Between a cylinder's aluminium lug and the housing it pushes, a replaceable bearing piece is wanted at each end of the lug. The lug must slide sideways on it as guide and bore drift apart. In mm, from the floor of the housing's pocket:
- The pocket is 106.2 long and 13.5 wide; the lug is 78 long, 10 wide and centred in the length.
- The lug's end face spans 6 to 21 from the floor. Beyond 21, the lug's foot is 80 long and must not be touched.
- The two pieces together must leave 0.2 of play along the stroke, at nominal size. The end faces of pocket and lug are each placed within ±0.02.
- An M4 thread enters the floor 7 from each pocket end, in line with the middle of the lug's width: 6.5 from one long side of the pocket and 7 from the other.
- Thrust: 2,494 N, always toward the pocket's end, greased once for life.
- 800 a year.

The piece rubs on aluminium with only its first grease, so I choose brass C360. It runs well against the lug and mills cleanly from bar.

The length follows from the pocket: (106.2 − 78 − 0.2) / 2 = 14 mm. The block's two end faces must also be placed within ±0.02, so its length is 14 ± 0.04 mm. With eight such faces in the row the play is 0.2 ± 0.16, or 0.04 mm at the least, and the lug stays free. At 12 mm wide it covers the whole lug. The 14 mm side cannot enter the 13.5 mm pocket crosswise, so the block cannot be fitted the wrong way round. Its height of 20 mm stays 1 mm clear of the lug's foot.

After a 0.5 mm chamfer the contact is about 10 × 13.5 mm, which gives 2,494 / 135 = 18 MPa.

A 4.5 mm hole runs through the height. Its clearance lets the fitter push the block against the pocket's end while tightening the screw. Thrust only presses it further that way, so the screw carries no shear.

CAD program (CadQuery, mm):

```python
"""Coupler. Pushed against its end of the housing's pocket while its screw is tightened; the thrust only ever presses it that way, so it never slides under the screw. x runs along the stroke; the pocket's floor lies on z = 81, and distances from the floor run toward -z."""

import cadquery as cq

CLEAR = {2: 2.4, 3: 3.4, 4: 4.5, 6: 6.6, 8: 9}  # ISO 273 medium
LEAD_IN = 0.5
COUPLER_L = 14
COUPLER_W = 12
COUPLER_R = (61, 81)


def coupler_outline():
    """Close on the lug along the stroke, and free across it."""
    return (
        cq.Sketch()
        .rect(COUPLER_L, COUPLER_R[1] - COUPLER_R[0])
        .vertices()
        .chamfer(LEAD_IN)
        .reset()
    )


coupler = (
    cq.Workplane("XZ", origin=(0, 0, sum(COUPLER_R) / 2))
    .placeSketch(coupler_outline())
    .extrude(COUPLER_W / 2, both=True)
    .faces(">Z")
    .workplane(origin=(0, 0, COUPLER_R[1]))
    .hole(CLEAR[4])
)

result = coupler
```
